When the freezer door is latched, a cam on the door pulls against a roller on the cabinet's side. Your part holds that roller's post. One per freezer, 1,500 a year.

Datum: the roller's axis, which stands square to the cabinet's side; x runs to the rear.

The post has a 10 mm shank to press in, and a head 15 mm across that sinks into a hole in the cabinet's side. Two M8 threads in the cabinet lie at x = 23, 15 mm above and below the axis. The cam's face passes 10 mm from the cabinet's side. Parts on the door close round this one: keep within 18 mm in front of the axis and 31 mm above and below it. Behind, 45 mm are free.

The roller is 10 mm long, right outside your part, and is pulled forward with up to 1,300 N. Wiped with ethanol.

The cam leaves 10 mm beside the cabinet. The plate takes 8 mm of it, which gives the post a long seat and keeps 2 mm free.

It is 56 mm high and reaches 14 mm in front of the roller and 37 mm behind, so it clears the parts on the door by 4 mm in front and 3 mm above and below. The part in front does real work. The pull acts about 13 mm out from the cabinet and tries to tip the plate over its front edge. With the screws 37 mm behind that edge, they hold 1,300 × 13/37 ≈ 460 N between them, which is little for two M8.

The screws are countersunk, because the cam passes over them. Stainless 304 stays clean under ethanol and needs no coating that the moving latch could rub off. The outline is laser-cut with 6 mm corners. The post's hole is then drilled and reamed to 10 mm, since a press fit needs a truer bore than the laser leaves.

The part in build123d (millimetres):

```python
"""Keeper plate."""

from build123d import *

BOLT_PITCH = 30
POST_D = 10
KEEPER_T, KEEPER_H, KEEPER_BOLTS = 8, 56, 23
X = Vector(1, 0, 0)
Z = Vector(0, 0, 1)
BOTH = (-1, 1)
CUT = Mode.SUBTRACT


def at(point, way=Z):
    """A place whose z points along way, with its y up if way is level."""
    return Location(Plane(point, x_dir=X if abs(way.Z) > 0.9 else Z.cross(way), z_dir=way))


def block(x0, x1, y0, y1, z0, z1, mode=Mode.ADD):
    with Locations(((x0 + x1) / 2, (y0 + y1) / 2, (z0 + z1) / 2)):
        Box(abs(x1 - x0), abs(y1 - y0), abs(z1 - z0), mode=mode)


def rod(d, z0, z1, places=((0, 0),), mode=Mode.ADD):
    with Locations(*places), Locations((0, 0, (z0 + z1) / 2)):
        Cylinder(d / 2, abs(z1 - z0), mode=mode)


PAIR = [(s * BOLT_PITCH / 2, 0) for s in BOTH]

with BuildPart() as plate:
    block(-14, KEEPER_BOLTS + 14, -KEEPER_H / 2, KEEPER_H / 2, -KEEPER_T, 0)
    fillet(plate.edges().filter_by(Axis.Z), 6)
    rod(POST_D, -KEEPER_T, 0, mode=CUT)
    with Locations(*[at((KEEPER_BOLTS, dz, -KEEPER_T), -Z) for dz, _ in PAIR]):
        CounterSinkHole(4.5, 9, counter_sink_angle=90)

result = plate.part
```
